Job: carry two bronze nuts on an M14 x 2 lead screw and pass their push to a plate below. A spring forces the nuts apart to take out play.

Measured in mm from the screw's axis, y along it, z up:

- Each nut has a 22 mm pilot, 12 long, and a 37 mm flange with holes at z ±15.
- The front nut is fixed with M4 screws that reach 6 mm in.
- The rear nut slides on two shoulder screws with M3 threads, 7 long.
- The spring, 20 outside, sits between the pilots. It must be 19.8 long when the rear flange stands 3.8 off its face.
- The seat below is at z = −19.09. Its M5 screws stand at x ±16 and y ±10 from the middle, and reach 11 mm in.
- There is 35 mm of room above the axis.
- Load: 20 N of drive plus up to 36 N from the spring.
- 40 a year.

Two nuts on one screw bind if their seats are out of line, so a single 22 mm bore runs right through and carries both pilots. Lead-ins of 0.5 mm help them in. The block is milled from 6061-T6, tumbled and anodised; at 56 N strength is no issue.

The spring sets the length: 12 + 19.8 + 12 − 3.8 = 40 mm.

The axis must stand 19.09 mm over the seat, and the block is as high above it, 38.18 mm in all. That leaves 2 mm of metal on both sides of the M4 threads at z ±15, and 1.5 mm at the bore's lead-in. The front face is tapped M4 for the fixed nut, the rear M3 for the shoulder screws, each 8 mm deep.

A width of 44 mm puts 3.5 mm outside the M5 threads. These are 14 mm deep and rise beside the bore, never closer to it than about 3 mm.

The part in build123d (millimetres):

```python
"""Y nut block."""

from functools import cache
from build123d import *

UP = (0, 0, 1)
DOWN = (0, 0, -1)
RIGHT = (1, 0, 0)
FRONT = (0, -1, 0)
REAR = (0, 1, 0)
HANGS = (Align.CENTER, Align.CENTER, Align.MAX)


def pm(size, about=0):
    return about - size, about + size


def grid(xs, ys, zs):
    """Every point that the given values make; a single number stands for itself."""
    xs, ys, zs = [v if isinstance(v, (tuple, list)) else [v] for v in (xs, ys, zs)]
    return [(x, y, z) for x in xs for y in ys for z in zs]


PITCH = {2: 0.4, 3: 0.5, 4: 0.7, 5: 0.8, 6: 1, 8: 1.25, 12: 1.75, 14: 2}
CORE = {2: 1.6, 3: 2.5, 4: 3.3, 5: 4.2, 6: 5, 12: 10.2, 14: 12}
LEAD_IN = 0.5
NUT_D = 22
NUT_HOLE_R = 15
NUT_BLOCK_L = 40
Y_SCREW_Z = 61
TIE_Z = 31
TIE_T = 10
LEG_Z = TIE_Z + TIE_T
Y_NUT_BLOCK_W, Y_NUT_HOLES = 44, grid(pm(16), pm(10), 0)
SHIM_T = 0.91  # the fitter picks the gauge that brings the nuts onto the screw's axis
Y_NUT_DROP = Y_SCREW_Z - LEG_Z - SHIM_T


def facing(points, face):
    """A place at each point, its z along the outward normal of the face."""
    return [Location(Plane(point, x_dir=UP if face[0] else RIGHT, z_dir=face)) for point in points]


def drilled(points, face, d, depth, point=False):
    with Locations(*facing(points, face)):
        Cylinder(d / 2, depth, align=HANGS, mode=Mode.SUBTRACT)
        if point:
            with Locations((0, 0, -depth)):
                Cone(0, d / 2, 0.3 * d, align=HANGS, mode=Mode.SUBTRACT)


def tapped(points, face, m, depth, blind=True):
    drilled(points, face, m, depth)
    if blind:
        drilled(points, face, CORE[m], depth + 2 * PITCH[m], point=True)


def bored(point, face, d, depth):
    """A seat with its lead-in."""
    drilled([point], face, d, depth)
    with Locations(*facing([point], face)):
        Cone(d / 2, d / 2 + LEAD_IN, LEAD_IN, align=HANGS, mode=Mode.SUBTRACT)


def nut_seats(fixed, floating):
    """The bore for a pair of nuts: one is screwed to the face "fixed", the other slides on two shoulder screws."""
    for face in (fixed, floating):
        x, y, _ = Vector(face) * (NUT_BLOCK_L / 2)
        bored((x, y, 0), face, NUT_D, NUT_BLOCK_L)
        tapped(grid(x, y, pm(NUT_HOLE_R)), face, 4 if face == fixed else 3, 8)


@cache
def make_y_nut_block():
    with BuildPart() as block:
        Box(Y_NUT_BLOCK_W, NUT_BLOCK_L, 2 * Y_NUT_DROP)
        nut_seats(FRONT, REAR)
        tapped([(x, y, -Y_NUT_DROP) for x, y, _ in Y_NUT_HOLES], DOWN, 5, 14)
    return block.part


result = make_y_nut_block()
```
